In the base of a robot, a driven wheel must pass its torque down to a hollow reducer, while cables run up through the middle in a fixed tube 60 mm across. This part links the two. Heights are above the reducer's bolting face, in mm.
- Lower bearing: bore 70, from 70 to 80; it belongs to the reducer, and the part slides into it.
- Reducer's three spur gears: 44 teeth, module 1.25, from 82 to 95, their axes 67.5 off centre.
- Driven wheel: bore 74, from 111 to 127, pushed on from above.
- Upper bearing: bore 70, from 130 to 140.
- Torque 36 N m at peak; about 1,200 rpm, in grease.
- 300 a year.

The axes stand 67.5 off centre, so the gear needs 2 × 67.5 / 1.25 − 44 = 64 teeth. They are cut directly on the shaft. The bore of 63 clears the tube by 1.5 mm all round and leaves only 7 mm under the teeth, too little for a key.

The part is turned from hollow 16MnCr5 bar, hobbed and case-hardened; both journals and the wheel's seat are then ground. The necks beside the teeth are 74 and 76 across, below the root circle of 76.9, so the hob runs out freely. The teeth are 14 wide and overlap the spur gears by 0.5 at each end.

The wheel presses onto a seat 0.06 larger than its bore, against a 1 mm shoulder. The upper journal is 70.01 for a pressed bearing, the lower 69.98 so that it slides in.

The model, in CadQuery:

```python
"""Centre gear. z = 0 is the floor under the robot; the reducer's bolting face lies at z = 142."""

import math
import cadquery as cq

LEAD_IN = 0.8
SLIP = 0.02
J1_LENGTH, J1_MODULE, J1_SUN, J1_GEARS = 80, 1.25, 64, (82, 95)
PILOT = 4  # depth of the recess that centres each carrier
BACKLASH = 0.08
BASE_H = 146
GEAR_ROOF_Z = 272
CENTRE_BEARING = (70, 90, 10)
WHEEL_Z = (253, 269)
CENTRE_BORE, CENTRE_NECK, WHEEL_BORE, WHEEL_TIGHT = 63, 76, 74, 0.06  # the press fit holds 280 N m, the drive puts 36 on it


def polar(r, degrees):
    return r * math.cos(math.radians(degrees)), r * math.sin(math.radians(degrees))


def gear_outline(plane, module, teeth):
    """Involute spur teeth of 20 degrees, one of them on +x."""
    pitch_r, pressure = module * teeth / 2, math.radians(20)
    base_r, root_r, tip_r = pitch_r * math.cos(pressure), pitch_r - 1.25 * module, pitch_r + module

    def half_angle(r):
        lean = math.acos(min(base_r / r, 1))
        return math.degrees((math.pi * module / 2 - BACKLASH) / (2 * pitch_r) + math.tan(pressure) - pressure - math.tan(lean) + lean)

    mid_r = (root_r + tip_r) / 2
    root, flank, tip = half_angle(root_r), half_angle(mid_r), half_angle(tip_r)
    pitch = 360 / teeth
    wire = plane.moveTo(*polar(root_r, -root))
    for k in range(teeth):
        mid = k * pitch
        wire = (
            wire.threePointArc(polar(mid_r, mid - flank), polar(tip_r, mid - tip))
            .threePointArc(polar(tip_r, mid), polar(tip_r, mid + tip))
            .threePointArc(polar(mid_r, mid + flank), polar(root_r, mid + root))
            .threePointArc(polar(root_r, mid + pitch / 2), polar(root_r, mid + pitch - root))
        )
    return wire.close()


J1_FACE_Z = BASE_H - PILOT
CENTRE_LOW = J1_FACE_Z + J1_LENGTH  # top of the lower bearing
SUN_Z = (J1_FACE_Z + J1_GEARS[0] - 0.5, J1_FACE_Z + J1_GEARS[1] + 0.5)


def centre_gear_profile(sun_r):
    """The upper bearing is pressed on; the lower journal slides into the reducer's bearing."""
    foot, journal, neck, wheel_seat = (CENTRE_BEARING[0] - SLIP) / 2, (CENTRE_BEARING[0] + SLIP / 2) / 2, CENTRE_NECK / 2, (WHEEL_BORE + WHEEL_TIGHT) / 2
    low, high = CENTRE_LOW - CENTRE_BEARING[2], GEAR_ROOF_Z + CENTRE_BEARING[2]
    return [(foot - LEAD_IN, low), (foot, low + LEAD_IN), (foot, CENTRE_LOW), (neck - 1, CENTRE_LOW), (neck - 1, SUN_Z[0]), (sun_r, SUN_Z[0]),
            (sun_r, SUN_Z[1]), (neck, SUN_Z[1]), (neck, WHEEL_Z[0]), (wheel_seat, WHEEL_Z[0]), (wheel_seat, GEAR_ROOF_Z - 1.5), (wheel_seat - 0.5, GEAR_ROOF_Z),
            (journal, GEAR_ROOF_Z), (journal, high - LEAD_IN), (journal - LEAD_IN, high)]


def make_centre_gear():
    """Hollow, round the cable sleeve: it carries the centre wheel and drives the J1 reducer's crankshafts."""
    profile = centre_gear_profile(CENTRE_NECK / 2 - 0.5)
    body = (
        cq.Workplane("XZ")
        .polyline([(CENTRE_BORE / 2, profile[0][1]), *profile, (CENTRE_BORE / 2, profile[-1][1])])
        .close()
        .revolve(360, (0, 0, 0), (0, 1, 0))
    )
    sun = (
        gear_outline(cq.Workplane("XY", origin=(0, 0, SUN_Z[0])), J1_MODULE, J1_SUN)
        .moveTo(0, 0)
        .circle(CENTRE_BORE / 2)
        .extrude(SUN_Z[1] - SUN_Z[0])
    )
    return body.union(sun)


result = make_centre_gear()
```
